- Racks and conveyors are bolted to the top of a warehouse robot. Four of these carry them, and also take lifting eyes for the empty robot.
- Heights are from the top of the robot's shelf, a 4 mm steel plate with a 12.2 mm hole on the part's axis.
- The deck plate's underside is at 78 mm. It rests on this part and has a 13.5 mm hole for an M12 screw.
- A 6 mm steel brace ends 15 mm from the axis, between heights -3 and 26 mm, and must be joined to this part.
- Load on each: 2.2 kN down and 300 N sideways at the deck while braking; 720 N up when lifted.
- Yearly need: 1,200.

Everything here lies round one axis, so it is a turned piece. S235 welds readily to the shelf and the brace.

The body is 30 mm across, which brings its side to the end of the brace. It also leaves a ring nearly 8 mm wide under the deck plate, outside the 13.5 mm hole. Strength is no issue: 2,200 N on the 594 mm² round the thread is under 4 MPa.

A 12 mm spigot, 3 mm long, finds the hole in the shelf. It sets the position without a jig and stays inside the 4 mm plate.

The M12 thread is 24 mm deep, twice its diameter, so a screw can be drawn up hard in this soft steel. The drilling runs a little deeper for the tap and leaves the lower half of the post solid, where the brace is welded on. Small chamfers lead the spigot in and break the top edge.

CAD program (OpenSCAD, mm):

```openscad
// Module post.

$fn = 96;

HEIGHT = 320;
BAND_Z = 231;
BAR = 4;
DECK_T = 5;
DECK_Z = HEIGHT - DECK_T;
SHELF_UNDER = BAND_Z + 2;
SHELF_Z = SHELF_UNDER + BAR;
SPIGOT_D = 12;
SPIGOT_L = 3;
POST_RUN_OUT = 5;
MODULE_POST = [30, 12, 24];

module post(d, thread, deep) {
    high = DECK_Z - SHELF_Z;
    core = (thread == 6 ? 5 : 10.2) / 2;
    rotate_extrude()
        polygon([
            [0, -SPIGOT_L],
            [SPIGOT_D / 2 - 0.5, -SPIGOT_L],
            [SPIGOT_D / 2, 0.5 - SPIGOT_L],
            [SPIGOT_D / 2, 0],
            [d / 2, 0],
            [d / 2, high - 0.5],
            [d / 2 - 0.5, high],
            [thread / 2, high],
            [thread / 2, high - deep],
            [core, high - deep],
            [core, high - deep - POST_RUN_OUT],
            [0, high - deep - POST_RUN_OUT - core * tan(20)]
        ]);
}

post(MODULE_POST[0], MODULE_POST[1], MODULE_POST[2]);
```
